The track of a small robot is a chain of identical pieces; design that piece. Datum: the track's middle plane and the hinge pins' plane.

- Hinge pitch: 8 mm, with 18 degrees between neighbours on the sprocket.
- Pin: steel, 1.2 mm, 40 mm long, with a 2 x 0.4 mm head outboard. The 3 mm under the head are knurled to 1.35 mm and must hold fast.
- Sprocket: two rows of 2 mm teeth at ±10 mm, 20 teeth, with 2 mm radius seats for round barrels.
- Wheels: 47.2 mm rims with a 14 mm gap between them, centred. The slack run sags 5 mm and must stay guided.
- The side plate stands 30.5 mm inboard. The outboard limit is 40 mm, and the tread may rise 3.43 mm above the pins: the robot may stand 58 mm high, and the pins of a track's two runs lie 51.14 mm apart.

A track pulls 14 N at stall, on floors and carpet with grit. Quantity: 224,000 a year.

Acetal slides well on steel and moulds cleanly, which suits 224,000 pieces. The mould parts in the pins' plane, so walls draft both ways. Slides form the pin holes.

Four knuckles point each way and interleave. Over about 19 mm of hinge length, 14 N puts 0.6 MPa on the pin. One set has 1.3 mm holes, in which the knurl bites at the outermost knuckle; the other turns on 1.4 mm holes. These are set in by 0.1 mm, so a taut track still has an 8 mm pitch. A recess takes the pin's head. The hole under it is held to 1.23 to 1.3 mm, since at 1.35 mm the knurl would no longer bite.

The barrels have a 1.8 mm radius for the sprocket's seats. Two pockets, 2.7 mm wide, admit the teeth. Two horns span 13 mm in the 14 mm gap and reach 7 mm past the rims, further than the sag.

The link is 45 mm wide. Its cleat stands 3.4 mm above the pins and runs out into a finger at the outer edge. That makes the robot 57.94 mm high. A 3.5 mm cleat would be 0.07 mm over the limit and make it 58.14 mm.

The model, in build123d:

```python
"""Track link.

x runs outboard from the inner edge, which lies 23.5 mm inboard of the track's middle plane; y runs along the track from midway between the pins, z outward from the pins' plane.
"""

from math import cos, pi, radians, sin, tan
from build123d import *

PITCH = 8
LINK_W = 45
KNUCKLE_EDGES = (0, 4.7, 10.3, 16.5, 21, 25.5, 31, 36, 41)  # plain knuckles (+y) and rimmed ones (-y) take turns
KNUCKLE_R, KNUCKLE_GAP, KNUCKLE_TAPER = 1.8, 0.3, 9
RIM_H, RIM_W, RIM_END = 0.6, 0.8, 1.2
EDGE_RIB_H, EDGE_RIB_WS = 0.4, (1.4, 2.4)  # on the innermost knuckle, from x = 0.2 to these at the cleat and over the pin
CLEAT_H, CLEAT_ROOT, CLEAT_TOP = 3.4, 2.8, 2.2  # over 3.43 high, the cleats would take the robot past 58 mm
CLEAT_RAMP, CLEAT_END_H, FINGER_CORNER = 6, 1.8, 0.5
NICKS, NICK_DEPTH = (16.5, 25.5, 36), 0.3
TOOTH_ROWS, WINDOW_W = (13.5, 33.5), 2.7  # pockets for the sprocket's teeth
HORN_SPAN, HORN_W, HORN_L, HORN_H, HORN_DRAFT = 13, 2.6, 2.4, 8, 5  # they reach 7 mm between a wheel's rims, further than the track sags
DRAFT = 1
PIN_D = 1.2
GRIP_HOLE = 1.3
HINGE_HOLE = 1.4
PIN_HOLES = {-PITCH / 2: GRIP_HOLE, (PITCH - HINGE_HOLE + PIN_D) / 2: HINGE_HOLE}  # set in by its play, so that a taut track has the sprocket's pitch
HEAD_SEAT_X, HEAD_SEAT_D, PIN_MOUTH = 40.4, 2.2, 0.15
TEETH = 20
PITCH_R = PITCH / 2 / sin(pi / TEETH)


def polar(radius, angle):
    return radius * cos(radians(angle)), radius * sin(radians(angle))


def knuckle_plan(column, inset=0, end=0):
    """One knuckle seen from outside; it narrows from the cleat to its tip, and its neighbours fill the gaps."""
    way = -1 if column % 2 else 1
    points = []
    for edge, inward in ((column, 1), (column + 1, -1)):
        shared = 0 < edge < len(KNUCKLE_EDGES) - 1
        lean = tan(radians(KNUCKLE_TAPER)) * (shared or way < 0)
        room = (KNUCKLE_GAP / 2 if shared or way < 0 else 0) + inset
        points += [(KNUCKLE_EDGES[edge] + inward * (room + lean * (y - PITCH / 2)), way * y) for y in (0, PITCH / 2 + KNUCKLE_R - end)[::inward]]
    return points[::-way]


def tooth_window():
    """Section of the pocket that a sprocket tooth enters, between the neighbour's barrel and this link's."""
    with BuildSketch() as window:
        Polygon((-CLEAT_ROOT, -KNUCKLE_R), (PITCH / 2, -KNUCKLE_R), (PITCH / 2, 0), (PITCH / 2 - KNUCKLE_R, 0), (PITCH / 2 - KNUCKLE_R, KNUCKLE_R), (-CLEAT_ROOT / 2, KNUCKLE_R), (-CLEAT_ROOT / 2 - 0.2, 0), align=None)
        with Locations((PITCH / 2, 0)):
            Circle(KNUCKLE_R, mode=Mode.SUBTRACT)
    return window.sketch


def head_seat(length):
    """Half section, along x, of the recess for a pin's head and the lead-in behind it."""
    with BuildSketch(Plane.XY) as seat:
        with Locations((HEAD_SEAT_X, -PITCH / 2)):
            Polygon((-2 * PIN_MOUTH, 0), (length, 0), (length, HEAD_SEAT_D / 2), (0, HEAD_SEAT_D / 2), (0, GRIP_HOLE / 2 + PIN_MOUTH), (-2 * PIN_MOUTH, GRIP_HOLE / 2 - PIN_MOUTH), align=None)
    return seat.sketch


PIN_AXIS = Axis((0, -PITCH / 2, 0), (1, 0, 0))

half, columns = PITCH / 2, range(len(KNUCKLE_EDGES) - 1)
touch = polar(KNUCKLE_R, -90 - 180 / TEETH)  # where a wheel touches a knuckle
hollow = PITCH_R - KNUCKLE_R - PITCH_R * cos(pi / TEETH)  # the inner face follows the wheel
with BuildPart() as link:
    for group, top in ((columns[::2], KNUCKLE_R), (columns[1::2], KNUCKLE_R + RIM_H)):  # knuckles, drafted both ways from the parting
        for height in (top, -KNUCKLE_R):
            with BuildSketch():
                for column in group:
                    Polygon(*knuckle_plan(column), align=None)
            extrude(amount=height, taper=DRAFT)
    with BuildSketch(Plane.XY.offset(KNUCKLE_R)):  # every other knuckle keeps a raised rim
        for column in columns[1::2]:
            Polygon(*knuckle_plan(column, RIM_W, RIM_END), align=None)
    extrude(amount=RIM_H, mode=Mode.SUBTRACT)
    with BuildSketch(Plane.YZ):  # cleat, running out into a finger at the outer edge
        with BuildLine():
            Polyline((0, -KNUCKLE_R), (CLEAT_ROOT / 2 - 0.1, -KNUCKLE_R), (CLEAT_ROOT / 2, 0), (CLEAT_TOP / 2, CLEAT_H), (0, CLEAT_H))
            mirror(about=Plane.YZ)
        make_face()
    extrude(amount=LINK_W)
    with BuildSketch(Plane.YZ):  # side outline: round knuckles and the hollow inner face
        with BuildLine():
            RadiusArc((-half - KNUCKLE_R, 0), (-half - touch[0], touch[1]), -KNUCKLE_R)
            ThreePointArc((-half - touch[0], touch[1]), (0, hollow), (half + touch[0], touch[1]))
            ThreePointArc((half + touch[0], touch[1]), (half + KNUCKLE_R, 0), (half, KNUCKLE_R))
            Polyline((half, KNUCKLE_R), (half, CLEAT_H), (-half - KNUCKLE_R, CLEAT_H), (-half - KNUCKLE_R, 0))
        make_face()
    extrude(amount=LINK_W, mode=Mode.INTERSECT)
    with BuildSketch(Plane.XZ):  # ramps at the cleat's ends, and three nicks
        Polygon((0, CLEAT_END_H), (KNUCKLE_EDGES[1] / 2, CLEAT_END_H), (KNUCKLE_EDGES[1] / 2 + CLEAT_RAMP, CLEAT_H), (0, CLEAT_H), align=None)
        Polygon((LINK_W - CLEAT_RAMP, CLEAT_H), (LINK_W, CLEAT_END_H), (LINK_W, CLEAT_H), align=None)
        with Locations(*[(x, CLEAT_H) for x in NICKS]):
            RegularPolygon(NICK_DEPTH, 4)
    extrude(amount=CLEAT_ROOT / 2, both=True, mode=Mode.SUBTRACT)
    with BuildSketch():  # the finger's tip has its corners off
        with Locations((LINK_W, 0)), GridLocations(0, CLEAT_ROOT, 1, 2):
            RegularPolygon(FINGER_CORNER, 4)
    extrude(amount=CLEAT_H, both=True, mode=Mode.SUBTRACT)
    with BuildSketch(Plane.XY.offset(KNUCKLE_R)):  # slanted rib on the innermost knuckle
        Polygon((0.2, CLEAT_ROOT / 2), (EDGE_RIB_WS[0], CLEAT_ROOT / 2), (EDGE_RIB_WS[1], half), (0.2, half), align=None)
    extrude(amount=EDGE_RIB_H, taper=HORN_DRAFT)
    for row in TOOTH_ROWS:
        extrude(Plane.YZ.offset(row) * tooth_window(), WINDOW_W / 2, both=True, mode=Mode.SUBTRACT)
    with BuildSketch(Plane.XY.offset(-1)):  # guide horns, which run between a wheel's rims
        with Locations((sum(TOOTH_ROWS) / 2, 0)), GridLocations(HORN_SPAN - HORN_W, 0, 2, 1):
            Rectangle(HORN_W, HORN_L)
    extrude(amount=-HORN_H, taper=HORN_DRAFT)
    with BuildSketch(Plane.YZ):
        for y, d in PIN_HOLES.items():
            with Locations((y, 0)):
                Circle(d / 2)
    extrude(amount=LINK_W, mode=Mode.SUBTRACT)
    revolve(head_seat(LINK_W - HEAD_SEAT_X), PIN_AXIS, mode=Mode.SUBTRACT)

result = link.part
```
